On the outside of an exoskeleton's thigh a slider grips a 20 × 20 mm bar, and a cover must hide both and guide the button of their lock. Take the cuff's centre on the bar's inner face as datum. Six screws of 2.9 mm come from the cuff's side, at 12 mm below and 18 and 31 mm above the datum, 17.5 mm to either side. They pass through the slider's bosses, which end 14 mm out. The bar leaves upward. The lock stands 46 mm up and reaches 31.3 mm out. Its button is 22 × 15 mm, has lips 6 mm wide at its ends that keep it captive, and is pushed in by 3.5 mm. The cover is knocked against trolleys and door frames. Yearly need: 1,000.

A closed, faceted hood with inner bosses is a plain job for injection moulding. I use PA6, which dents rather than cracks, with 2 mm walls and 2° of draft on the sides.

The top lies 32.5 mm out over the lock, which is just enough for its parts with the button flush, and it drops to 24.5 mm further up the bar. Six bosses come down to the slider's at 14 mm, so the screws clamp cuff, slider and cover in one stack and no head shows outside.

The button's window has 0.25 mm to spare all round. A collar behind it, reaching 6 mm under the surface, keeps the button straight over its 3.5 mm stroke, and gaps in the collar let the lips through. The window runs 6 mm along the mould's pull, and without draft it and these gaps would drag on the core. So their faces lean 0.5°, opening inward; that adds only 0.05 mm a side at the collar's foot. At the upper end the bar leaves by a mouth 20.6 mm wide. Its edges lean 3°, so that the mould's halves can shut there without a slide.

The part in FreeCAD (millimetres):

```python
"""Strut cover. The origin is the cuff's centre on the bar's inner face; x runs up the bar, z outward."""

import FreeCAD as App
import Part
from FreeCAD import Vector
from math import atan2, cos, dist, hypot, radians, sin, tan

WALL, DRAFT, SHUT_OFF = 2, 1, 3  # of the mouldings; a window's edge leans more where the mould shuts on itself
PILOT = 2.3
BOSS_D = 6.4
COLLAR = (1.2, 6)  # behind a button's window: thick, and how far under the surface it guides
THIGH_LOCK = 46
SLIDER_BOSS_H = 14
SLIDER_WALL, SLIDER_BOSSES = 3.5, (-12, 18, 31)  # on the thigh bar; two pairs of screws hold the length that is still engaged when it is drawn out
BAR = (20, 20, 1.5, 1.5)
STRUT_ROWS = [(-32, 20, 1, 14, 12, 21), (-14, 25, 1, 24, 17, 32.5), (25, 25, 1, 24, 17, 32.5), (38, 24.5, 13, 24, 17, 32.5), (63, 22.5, 14, 24.5, 16.5, 32.5), (92, 17.5, 14, 22, 13, 26.5), (137, 15, 14, 21, 11.5, 24.5)]
STRUT_BUTTON, BUTTON_LIP = (22, 15), 6


def rectangle(length, width, corner=0, x=0, y=0):
    return [(x + a * length / 2, y + b * width / 2, corner) for a, b in ((-1, -1), (1, -1), (1, 1), (-1, 1))]


def area_of(points):
    return sum(a[0] * b[1] - a[1] * b[0] for a, b in zip(points, points[1:] + points[:1])) / 2


def rounded(corners):
    """Lines and arcs through the corners (point, radius)."""
    spots, runs = [c[0] for c in corners], []
    for k, (here, radius) in enumerate(corners):
        if not radius:
            runs.append([here])
            continue
        u = (spots[k - 1] - here).normalize()
        v = (spots[(k + 1) % len(spots)] - here).normalize()
        half = u.getAngle(v) / 2
        runs.append([here + u * (radius / tan(half)), here + (u + v).normalize() * (radius / sin(half) - radius), here + v * (radius / tan(half))])
    edges = []
    for k, run in enumerate(runs):
        if len(run) == 3:
            edges.append(Part.Arc(*run).toShape())
        edges.append(Part.LineSegment(run[-1], runs[(k + 1) % len(runs)][0]).toShape())
    return Part.Wire(edges)


def inset(points, by):
    """The outline moved inward."""
    hand, out = (1 if area_of(points) > 0 else -1), []
    for k, p in enumerate(points):
        a, b = points[k - 1], points[(k + 1) % len(points)]
        (ux, uy), (vx, vy) = [((q[0] - o[0]) / dist(o[:2], q[:2]), (q[1] - o[1]) / dist(o[:2], q[:2])) for o, q in ((a, p), (p, b))]
        d = by * hand
        turn = ux * vy - uy * vx
        x, y = (d * (vx - ux) / turn, d * (vy - uy) / turn) if abs(turn) > 1e-6 else (-uy * d, ux * d)
        radius = max(p[2] - (by if turn * hand > 0 else -by), 0.5) if p[2] else 0
        out.append((p[0] + x, p[1] + y, radius))
    return out


def prism(points, z0, z1, draft):
    """The outline at z0, drawn to z1, narrowing by the draft."""
    top = inset(points, abs(z1 - z0) * tan(radians(draft)))
    wires = [rounded([(Vector(x, y, z), r) for x, y, r in outline]) for outline, z in ((points, z0), (top, z1))]
    return Part.makeLoft(wires, True, True)


def peg(spot, d, z0, z1, draft):
    """A cone from d at z0, narrowing by the draft to z1."""
    height = z1 - z0
    return Part.makeCone(d / 2, d / 2 - height * tan(radians(draft)), height, Vector(spot[0], spot[1], z0))


def between(points, x):
    (x0, y0), (x1, y1) = next(((a, b) for a, b in zip(points, points[1:]) if x <= b[0]), points[-2:])
    return y0 + (y1 - y0) * (x - x0) / (x1 - x0)


def eased(rows, reach):
    """Rows with each kink blended over the reach."""
    out = [rows[0]]
    for a, b, c in zip(rows, rows[1:], rows[2:]):
        step = min(reach, 0.3 * (b[0] - a[0]), 0.3 * (c[0] - b[0]))
        p, q = [[u + (v - u) * step / abs(o[0] - b[0]) for u, v in zip(b, o)] for o in (a, c)]
        out += [p, [(u + 2 * v + w) / 4 for u, v, w in zip(p, b, q)], q]
    return out + [rows[-1]]


def skin(rows, wall=0, corner=3, blend=5):
    """The body through rows (X, half width, rim, shoulder, half width of the flat, top), less a wall; it reaches past its rim."""
    ridge = inset([(r[0], r[5], 0) for r in rows] + [(rows[-1][0], -99, 0), (rows[0][0], -99, 0)], wall)
    sides = [(r[0], r[1]) for r in rows]
    base = min(r[2] for r in rows) - 3
    moved = []
    for (_, w, rim, shoulder, flat, top), (x, high, _) in zip(rows, ridge):
        bevel, flare = atan2(top - shoulder, w - flat), (between(sides, x + 2) - between(sides, x - 2)) / 4
        moved.append((x, between(sides, x) - wall * hypot(1, flare), rim, shoulder + high - top + wall * (tan(bevel) + 1 - 1 / cos(bevel)), flat - wall * tan(bevel / 2), high))
    wires, slope = [], tan(radians(2 * DRAFT))
    for x, w, rim, shoulder, flat, top in eased(moved, blend):
        half = [(w + slope * (rim - base), base, 0), (w - slope * (shoulder - rim), shoulder, max(corner - wall, 0.8)), (flat, top, 0)]
        lean = slope * ((x == moved[0][0]) - (x == moved[-1][0]))  # the end sections are tilted
        length = hypot(1, lean)
        section = half + [(-y, z, r) for y, z, r in half[::-1]]
        wires.append(rounded([(Vector(x + lean * (z / length - rim), y, z / length), r) for y, z, r in section]))
    return Part.makeLoft(wires, True, True)


def under_rim(rows):
    """All that lies beyond a shell's rim."""
    line = [(rows[0][0] - 80, rows[0][2])] + [(r[0], r[2]) for r in rows] + [(rows[-1][0] + 80, rows[-1][2])]
    line += [(line[-1][0], -150), (line[0][0], -150)]
    points = [Vector(x, -200, z) for x, z in line]
    return Part.Face(Part.makePolygon(points + points[:1])).extrude(Vector(0, 400, 0))


def slider_bosses(wide, wall, stations):
    """The screws on both sides of a slider."""
    return [(x, s * (wide / 2 + wall + 4)) for x in stations for s in (1, -1)]


STRUT_SCREWS = slider_bosses(BAR[1], SLIDER_WALL, SLIDER_BOSSES)


def strut_mouth():
    """Where the bar leaves the cover."""
    return prism(rectangle(8, BAR[1] + 0.6, 0, STRUT_ROWS[-1][0]), BAR[0] + 0.5, 0, -SHUT_OFF)


top = STRUT_ROWS[2][5]
cover = skin(STRUT_ROWS).cut(skin(STRUT_ROWS, WALL)).cut(under_rim(STRUT_ROWS))
cover = cover.cut(strut_mouth())

inner = skin(STRUT_ROWS, WALL / 2)
bosses = [peg(p, BOSS_D, SLIDER_BOSS_H, top, -DRAFT / 2).common(inner) for p in STRUT_SCREWS]
cover = cover.multiFuse(bosses)
for p in STRUT_SCREWS:
    cover = cover.cut(peg(p, PILOT, SLIDER_BOSS_H, top - 5, DRAFT / 2))

window = rectangle(STRUT_BUTTON[0] + 0.5, STRUT_BUTTON[1] + 0.5, 2.2, THIGH_LOCK)
# a collar guides the button through its stroke
collar = prism(inset(window, -COLLAR[0] - 0.2), top - 1, top - COLLAR[1], DRAFT)
collar = collar.cut(prism(rectangle(2 * STRUT_BUTTON[0], BUTTON_LIP + 0.6, 0, THIGH_LOCK), top, top - COLLAR[1], -DRAFT / 2))
cover = cover.multiFuse(collar.Solids)
cover = cover.cut(prism(window, top + 1, top - COLLAR[1], -DRAFT / 2))  # opens inward, as the gaps do, to leave the core

result = cover.removeSplitter()
Part.show(result)
```
